- At the rear of a stator tooth it insulates one coil, holds the coil's two terminals and gives the motor's leads something to be tied to.
- Datum: stack's rear face and motor axis. Tooth 14 wide, radii 58.5 to 71.5; a 3 mm square locating hole at radius 75.5.
- Coil between radii 59.2 and 71.1, up to 14.2 high.
- Terminals: knurled copper pins, 3 × 24 mm, parallel to the axis. Four 1.7 mm wires wrap each pin in one layer and need 3 mm to the housing's bore, radius 81.
- Leads of 4.2 mm pass inside the terminals, centred 16.6, 20.8 and 25 above the face.
- Room: 29 mm above the face; rotor at radius 55.3.
- 155 °C, 200 V class. 48,000 a year.

Terminals are soldered close to this part and the winding runs hot, so it is moulded in glass-filled PPS. A 3 mm saddle between two cheeks carries the coil, and a square peg fixes it on the steel.

The pins stand 74.4 out and 7 to each side. A wrapped pin is 6.5 across, so the wires stay 3 from the housing. Each pin sits in a boss 5.7 wide and 7 high, in a 2.97 hole where its knurl bites for 5 mm. The 2 mm foot closes the hole below, so a pin cannot touch the steel. Above the bosses the outer cheek is notched 7 wide, and the coil's ends pass straight through to the pins.

A post 4 wide rises 26 from the outer cheek, past the centre of the highest lead, so all three levels can be laced to it. It stays 3 short of the 29 mm limit. Everything tapers away from the steel, so the tool needs no slides.

The model, in build123d:

```python
"""Rear insulator."""

import math
from build123d import *

DRAFT_IN = 3
TOOTH_W = 14
TIP_AT = 58.5
YOKE_AT = 71.5
PEG_AT = 75.5
PEG_W = 3
PEG_L = 3
SADDLE_H, CHEEK_T, INNER_CHEEK, OUTER_CHEEK = 3, 2, (25, 12), (34, 14.5)  # cheeks: width, height
FOOT_TO, FOOT_W, FOOT_T, MOULD_DRAFT = 77.5, 26, 2, 0.75
TIE_POST_W, TIE_POST_H = 4, 26
PIN_AT = (74.4, 7)
PIN_D = 3
PIN_BOSS_D = 5.7
PIN_BOSS_H = 7
PIN_HOLE_D = PIN_D - 0.03  # the terminal's knurl bites in it
COIL_WIRE_D = 1.7
LOOP_D = PIN_D + 0.06 + 2 * COIL_WIRE_D  # the wires lie side by side round a terminal, one deep, and 3 from the frame


def lean(height, degrees=DRAFT_IN):
    """How far a drafted wall moves over its height."""
    return abs(height) * math.tan(math.radians(degrees))


def facing(z, way=1):
    """The plane of a face at z that looks along +z or -z."""
    return Plane((0, 0, z), x_dir=(1, 0, 0), z_dir=(0, 0, way))


def on_face(points, z, way=1):
    return [Location(Plane((x, y, z), x_dir=(1, 0, 0), z_dir=(0, 0, way))) for x, y in points]


STANDING = (Align.CENTER, Align.CENTER, Align.MIN)


def cheek(foot, size, radius):
    """An insulator's flange: it stands across the tooth, from foot outward, and tapers toward its round top."""
    wide, high = size
    slope = lean(high, MOULD_DRAFT)
    with BuildPart(mode=Mode.PRIVATE) as plate:
        with BuildSketch():
            Rectangle(CHEEK_T, wide, align=(Align.MIN, Align.CENTER))
        extrude(amount=high, taper=MOULD_DRAFT)
        fillet(plate.edges().filter_by(lambda e: abs(e.center().Z - high) < 1e-3 and abs(e.center().Y) > wide / 2 - 2 * slope), radius)
    return plate.part.moved(Location((foot, 0, 0)))


def make_front_insulator():
    with BuildPart() as insulator:
        with BuildSketch(Plane.YZ.offset(TIP_AT - CHEEK_T / 2)) as saddle:
            Trapezoid(TOOTH_W, SADDLE_H, 88, align=(Align.CENTER, Align.MIN))
            fillet(saddle.vertices().group_by(Axis.Y)[-1], SADDLE_H - 0.5)
        extrude(amount=YOKE_AT - TIP_AT + CHEEK_T)
        add(cheek(TIP_AT - CHEEK_T, INNER_CHEEK, 5))
        add(cheek(YOKE_AT, OUTER_CHEEK, 3))
        with BuildSketch():
            with Locations((YOKE_AT + CHEEK_T / 2, 0)):
                Rectangle(FOOT_TO - YOKE_AT - CHEEK_T / 2, FOOT_W, align=(Align.MIN, Align.CENTER))
        extrude(amount=FOOT_T, taper=2)
        with BuildSketch(facing(0, -1)):  # the peg locates it on the stack
            with Locations((PEG_AT, 0)):
                Rectangle(PEG_W - 0.1, PEG_W - 0.1)
        extrude(amount=PEG_L, taper=0.5)
    return insulator.part


PINS = [(PIN_AT[0], -PIN_AT[1]), PIN_AT]

with BuildPart() as insulator:
    add(make_front_insulator())
    with BuildSketch():  # the leads are tied to this post
        with Locations((YOKE_AT + 0.1, 0)):
            Rectangle(CHEEK_T + 1, TIE_POST_W, align=(Align.MIN, Align.CENTER))
    extrude(amount=TIE_POST_H, taper=MOULD_DRAFT)
    with Locations(PINS):
        Cone(PIN_BOSS_D / 2, PIN_BOSS_D / 2 - lean(PIN_BOSS_H, 1), PIN_BOSS_H, align=STANDING)
    with BuildSketch(Plane.XY.offset(PIN_BOSS_H)):  # the coil's ends pass through these notches
        with Locations(PINS):
            Rectangle(PIN_BOSS_D + 2 * CHEEK_T, LOOP_D + 0.5)
    extrude(amount=OUTER_CHEEK[1], taper=-1, mode=Mode.SUBTRACT)
    with Locations(on_face(PINS, PIN_BOSS_H)):
        Hole(PIN_HOLE_D / 2, PIN_BOSS_H - FOOT_T)

result = insulator.part
```
